A drone has four small servos, two in its thin-skinned wing and two in an 8 mm foam tailplane, and neither material holds a screw. Each servo needs a mount that is glued into an opening of 20.6 x 49 mm with 3 mm corners. In the wing, a rib stands along each long side of the opening, 20.6 mm apart; a window in each rib leaves only 4.9 mm of wood under the skin there. The wing's surface is arched along the opening, to a radius of 675 mm. The servo's body is 16.8 x 32.4 mm and drops in from above. Its flange is 2.5 mm thick and takes two 2.2 x 9.5 mm tapping screws 41 mm apart, centred on the body. The lead, three wires side by side, is 4.2 x 1.4 mm; it leaves the body at one end and must go through with it. The arm pulls along the opening with up to about 50 N, at the end of its swing, 18.5 mm above the flange's underside. With four in each aircraft, that makes 400 a year.

Screws need solid plastic and the opening needs a glued plug, so one printed PA12 piece does both. At 400 a year a mould isn't needed.

The plug is 20.4 x 48 mm and 8 mm deep, the full thickness of the tailplane. In the wing, 4.9 mm of that depth meets the ribs' wood, along 42 mm on each side: 410 mm2 of glue. The arm's 50 N and its tipping moment of 1.1 N m go into these faces, not into the skin's edge. They shear the glue by about 0.4 MPa, and epoxy on PA12 bears several times that. A rim of 25 x 53 mm, 1 mm thick, rests on the surface, sets the depth and covers the gap. On the arched wing it touches in the middle, and glue fills the 0.5 mm under its ends. The lower edges are chamfered by 0.5 mm to find the opening.

The window is 17.2 x 32.8 mm, 0.2 mm clear of the servo all round, which leaves side walls of 1.6 mm. The pilot holes are 1.7 mm; under the flange the screws reach 7 mm into 9 mm of plastic. A notch 5 mm wide and 1.8 mm deep at one end lets the lead pass.

CAD program (build123d, mm):

```python
"""Servo frame. Bonded into the tailplane, and in the wing between two ribs; the servo's flange is screwed onto it. The origin is the middle of the rim's underside."""

from build123d import *

PLAY = 0.2  # on each side of the servo's body
LEAD_IN = 0.5
SERVO_W = 16.8
SERVO_L = 32.4
SERVO_HOLES = 41
FRAME_RIM, FRAME_RIM_T, FRAME_PLUG, FRAME_R = (25, 53), 1, (20.4, 48), 3
FRAME_NOTCH = (5, 1.8)  # the servo's lead goes in with it
TAIL_T = 8


def rounded(size, radius):
    with BuildSketch() as sketch:
        RectangleRounded(*size[:2], radius)
    return sketch.sketch


with BuildPart() as frame:
    extrude(rounded(FRAME_RIM, FRAME_R), FRAME_RIM_T)
    extrude(rounded(FRAME_PLUG, FRAME_R), -TAIL_T)
    chamfer(frame.edges().group_by(Axis.Z)[0], LEAD_IN)
    Box(SERVO_W + 2 * PLAY, SERVO_L + 2 * PLAY, 3 * TAIL_T, mode=Mode.SUBTRACT)
    with Locations((0, -SERVO_L / 2 - PLAY)):
        Box(FRAME_NOTCH[0], 2 * FRAME_NOTCH[1], 3 * TAIL_T, mode=Mode.SUBTRACT)
    with GridLocations(0, SERVO_HOLES, 1, 2):
        Hole(1.7 / 2)  # pilots of the 2.2 tapping screws

result = frame.part
```
